- First-stage planet gear of a robot joint: it runs between a 20-tooth sun and a fixed 100-tooth ring, module 0.6, 20°, spur, 18 mm from the sun's axis.
- Partner teeth are thinned by 0.025 mm; backlash in a mesh should be 0.05 mm.
- Ball bearing inside: 10 mm across, 2.5 wide, from z 0 to 2.5; inner ring 7.4 mm. The gear must not wander along it.
- Behind: the post's head, 7.2 mm across, to z −0.5, and a fixed sheet at z −1.1. Through a hole in the sheet comes the end of the rotor's hub, 16 mm across on the sun's axis, to z −0.9; it turns with the sun.
- In front: a carrier boss, 7.2 mm across, from z 2.5 to 3.3, where the carrier's plate begins. Plate and gear turn against each other.
- About 90 N in each mesh at peak, both ways; 840 rpm on its bearing.
- Grease lubrication.
- Quantity: 3,000 a year.

The gear needs (100 − 20) / 2 = 40 teeth. It is turned and hobbed from 16MnCr5, case-hardened, and ground only in the bearing seat.

Its face is 3.5 mm, from z −0.5 to 3.0. That keeps 0.6 mm to the sheet, 0.4 to the hub, which the teeth pass over, and 0.3 to the carrier. A tooth bends with 90 / (3.5 × 0.6 × 0.39) = 110 MPa at peak, so a wider face would only cost length.

The bore is 9.99 mm, a press fit on the bearing. It ends in a lip 0.5 mm thick, against which the bearing is pressed; this fixes the gear along the axis without a ring. The lip's 8.8 mm opening clears the carrier's boss by 0.8 mm all round and still covers 0.6 mm of the outer ring.

Each tooth is thinned by 0.025 mm, half of the backlash asked.

The part in CadQuery (millimetres):

```python
"""Input planet. Here z 0 is the gear's rear face, which is z -0.5 in the brief; the bearing lies from 0.5 to 3."""

import math
import cadquery as cq

EDGE = 0.3
SEAT_FIT = 0.01  # N6: a small bearing's outside over its seat
SMALL_BEARING = (6, 10, 2.5, 7.4)  # MR106, clearance MC5: 0.013 to 0.02, of which a tight ring takes 0.009
SMALL_SEAT_D = SMALL_BEARING[1] - SEAT_FIT
MODULE, PRESSURE_ANGLE = 0.6, 20
PLANET_TEETH = 40
TOOTH_THIN = 0.025  # off each tooth: 0.05 of backlash in a mesh of the first stage
PLANET_TIP_D = MODULE * (PLANET_TEETH + 2)
INPUT_FACE = 3.5
POST_HEAD_H = 0.5
INPUT_LIP_D = 8.8  # the input planet's shoulder on its bearing


def around(radius, degrees):
    a = math.radians(degrees)
    return (radius * math.cos(a), radius * math.sin(a))


def chamfered(corners):
    points = []
    for k, (r, z, *size) in enumerate(corners):
        for other in (corners[k - 1], corners[(k + 1) % len(corners)]) if size else ():
            share = size[0] / math.dist((r, z), other[:2])
            points.append((r + (other[0] - r) * share, z + (other[1] - z) * share))
        points += [] if size else [(r, z)]
    return points


INPUT_PLANET_SECTION = [
    (SMALL_SEAT_D / 2, 0, EDGE), (PLANET_TIP_D / 2, 0, EDGE), (PLANET_TIP_D / 2, INPUT_FACE, EDGE),
    (INPUT_LIP_D / 2, INPUT_FACE), (INPUT_LIP_D / 2, POST_HEAD_H + SMALL_BEARING[2]), (SMALL_SEAT_D / 2, POST_HEAD_H + SMALL_BEARING[2])]


def flank(teeth, root, tip, thin):
    """(radius, degrees from the tooth's middle) up an involute flank, which is radial under the base circle."""
    pressure = math.radians(PRESSURE_ANGLE)
    base = MODULE * teeth / 2 * math.cos(pressure)
    points = []
    for radius in (root, base, (base + tip) / 2, tip):
        roll = math.acos(min(base / radius, 1))
        half = (math.pi / 2 - thin / MODULE) / teeth + math.tan(pressure) - pressure - math.tan(roll) + roll
        points.append((radius, math.degrees(half)))
    return points


def gear_outline(teeth, root, tip, thin):
    """All teeth of a gear; the first points along x."""
    pitch, side = 360 / teeth, flank(teeth, root, tip, thin)
    outline = cq.Workplane("XY").moveTo(*around(root, -side[0][1]))
    for middle in (k * pitch for k in range(teeth)):
        rising, falling = ([around(r, middle + way * half) for r, half in side] for way in (-1, 1))
        outline = (
            outline.lineTo(*rising[1])
            .threePointArc(rising[2], rising[3])
            .threePointArc(around(tip, middle), falling[3])
            .threePointArc(falling[2], falling[1])
            .lineTo(*falling[0])
            .threePointArc(around(root, middle + pitch / 2), around(root, middle + pitch - side[0][1]))
        )
    return outline.close()


gear = gear_outline(
    PLANET_TEETH, MODULE * (PLANET_TEETH / 2 - 1.25), PLANET_TIP_D / 2 + 0.05, TOOTH_THIN
).extrude(INPUT_FACE)

planet = (
    cq.Workplane("XZ")
    .polyline(chamfered(INPUT_PLANET_SECTION))
    .close()
    .revolve(360, (0, 0, 0), (0, 1, 0))
    .intersect(gear)
)

result = planet
```
